The left hand of a waiter robot hides the end of its arm and looks as if it held the tray. It carries no load. Datum: the axis of the level 25 mm square arm tube; reach is measured forward from the upright part of the arm, height from the axis.

- The forearm's cover ends at reach 292, round, 30 mm in radius, with its edge rounded by 6 mm.
- The tube has a 2 mm wall, tapped M4 from below at 336, and ends at 345. A load cell lies 4 mm above the tube's lower wall and sticks out to 380.
- Two screw heads, 9.5 mm across and 2.75 high, lie under the tube at 305 and 320.
- The tray's carrier, a 6 mm plate, comes in from the inner side with its underside at height 16, between reach 331 and 384 and up to 11 mm outward of the axis. One of its prongs, which ends 19 mm inward of the axis, reaches forward to 400. Slots let the carrier be fixed up to 4 mm further to either side and 1 mm fore or aft. It must never touch the hand, or the weighing goes wrong.
- The tray lies on the carrier and over the hand, out to 11 mm outward of the axis. The underside of its rim is 43 mm above the axis and drops inward at 20 degrees. It must not touch the hand either.
- The hand slides on from the front after the cell is fitted.

Soup will get in. Guests see and touch it. 120 a year.

A freely curved shell at 120 a year is sintered in PA12, filled and painted. The wall is 3 mm; the fingertips are solid, as they are too thin to hollow. Guests touch the edges of the wrist, the cut and the fingertips, which would be sharp if left square, so their outer edges are rounded by 1 mm. The cut's inner edges, toward the hollow, are rounded as much with sandpaper before painting.

The wrist starts at the forearm's 30 mm radius, so the two covers line up as one arm, with a groove about 6 mm deep where the forearm's edge is rounded. Its end wall has a 25.8 mm square hole that sits on the tube, with an 11 mm wide notch below so that it slides over the cell's screw heads.

The top and inner side are cut away above height 8, from reach 326 to 406 and out to 14 mm. With the tray's carrier in the middle of its slots, that leaves it 8 mm below, 3 mm on the outer side and at least 5 mm fore and aft. A carrier fixed 4 mm outward reaches 11 + 4 = 15 mm, 1 mm past the edge of the cut, but it passes under the hand's top, which is hollow there. The carrier's upper face is at 16 + 6 = 22 mm; the roof of the hollow, 28 mm high in the middle, is still at 25 mm there, so about 3 mm remain.

The fingers pass about 4 mm under the tray's rim, and still over 2 mm with the carrier fixed outward.

One M4 x 10 screw from below, at reach 336, goes into the tube through a boss that stops 0.1 mm short of it. Its head is sunk, and its tip stays 2 mm under the load cell; a 12 mm screw would touch the cell. What is spilt into the hand runs out through a 5 mm hole under the wrist.

CAD program (FreeCAD, mm):

```python
"""Left hand."""

import math
import FreeCAD as App
import Part
from FreeCAD import Vector

CLEAR = {3: 3.4, 4: 4.5, 5: 5.5, 6: 6.6, 8: 9}
COVER_HEAD = 8.4
COVER_WALL = 3
EDGE_R = 1  # guests touch the outer edges
ARM = 25
WRIST_Y = 292
WRIST_R = 30
HAND_ROWS = [  # reach, inward, half width, underside, top, fullness
    (WRIST_Y, 0, WRIST_R, -WRIST_R, WRIST_R, 2), (318, 0, 32, -27, 31, 2.1), (348, 0, 34, -22, 32, 2.1), (382, 0, 34, -14, 32, 2.1),
    (415, 1, 31, -1, 32, 2.1), (446, 3, 25, 13, 33, 2.1), (468, 5, 16, 23, 35, 2), (478, 6, 6, 30, 35, 2)]
TUBE_HOLE = (ARM + 0.8, ARM + 0.8, 3.2)
WRIST_NOTCH = (11, 7)
HAND_SCREW_Y, SHELL_SEAT, DRAIN_Y, DRAIN_D = 336, 6, 299, 5
TRAY_SCREW_Y = (-342, -392)
CARRIER_AT = sum(TRAY_SCREW_Y) / 2
DOWN = Vector(0, 0, -1)


def polar(radius, degrees):
    return radius * math.cos(math.radians(degrees)), radius * math.sin(math.radians(degrees))


def oval(half, front, back, n_front=2, n_back=2, count=32):
    """Points round a section: n = 2 is an ellipse, more is fuller."""
    points = []
    for k in range(count):
        c, s = polar(1, 45 + 360 * k / count)
        deep, n = (back, n_back) if s > 0 else (front, n_front)
        reach = (abs(c) ** n + abs(s) ** n) ** (-1 / n)
        points.append((half * reach * c, deep * reach * s))
    return points


def hoop(points):
    curve = Part.BSplineCurve()
    curve.interpolate(Points=[Vector(*p) for p in points], PeriodicFlag=True,
                      Parameters=[float(k) for k in range(len(points) + 1)])
    return Part.Wire([curve.toShape()])


def hand_body(rows, depth):
    sections = [[(x - inward, -reach, z + (low + top) / 2) for x, z in oval(half - depth, *[(top - low) / 2 - 1.1 * depth] * 2, n, n, 24)]
                for reach, inward, half, low, top, n in rows]
    return Part.makeLoft([hoop(points) for points in sections], True, False, False, 8)


seat = Vector(0, -HAND_SCREW_Y, -ARM / 2 - SHELL_SEAT)
outside, inside = hand_body(HAND_ROWS, 0), hand_body(HAND_ROWS[:-2], COVER_WALL)

room = inside.cut(Part.makeBox(100, 10, 100, Vector(-50, -WRIST_Y - COVER_WALL, -50)))
room = room.cut(Part.makeCylinder(6.5, 20, seat + Vector(0, 0, SHELL_SEAT - 0.1), DOWN))

# the tray carrier passes free of the hand
cut = Part.makeBox(73, 80, 40, Vector(14 - 73, CARRIER_AT + 1 - 80 / 2, 8))
cut = cut.makeFillet(4, cut.Edges)

ends = sorted(outside.Faces, key=lambda face: face.CenterOfMass.y)  # fingertips first, wrist last
part = outside.makeFillet(EDGE_R, ends[0].Edges + ends[-1].Edges)
part = part.cut(cut)
skin = max(part.Faces, key=lambda face: face.Area)
rim = [wire for wire in skin.Wires if not wire.isSame(skin.OuterWire)][0]
part = part.makeFillet(EDGE_R, rim.Edges)  # round the cut; its inner edges are sanded by hand
part = part.cut(room)

# the wrist sits on the arm tube, and a notch passes the load cell's screws
width, height, corner_r = TUBE_HOLE
tube = Part.makeBox(width, 4 * COVER_WALL, height, Vector(-width / 2, -WRIST_Y - 2 * COVER_WALL, -height / 2))
tube = tube.makeFillet(corner_r, [e for e in tube.Edges if e.BoundBox.YLength > 2 * COVER_WALL
                                  and e.BoundBox.XLength < 1 and e.BoundBox.ZLength < 1])
part = part.cut(tube)
width, height = WRIST_NOTCH
part = part.cut(Part.makeBox(width, 4 * COVER_WALL, height,
                             Vector(-width / 2, -WRIST_Y - 2 * COVER_WALL, -ARM / 2 - height / 2)))

# what is spilt into the hand runs out here
part = part.cut(Part.makeCylinder(DRAIN_D / 2, 4 * COVER_WALL, Vector(0, -DRAIN_Y, -WRIST_R - 2 * COVER_WALL)))

part = part.cut(Part.makeCylinder(CLEAR[4] / 2, 20, seat + Vector(0, 0, 10), DOWN))
part = part.cut(Part.makeCylinder(COVER_HEAD / 2, 20, seat, DOWN))

result = part
Part.show(result)
```
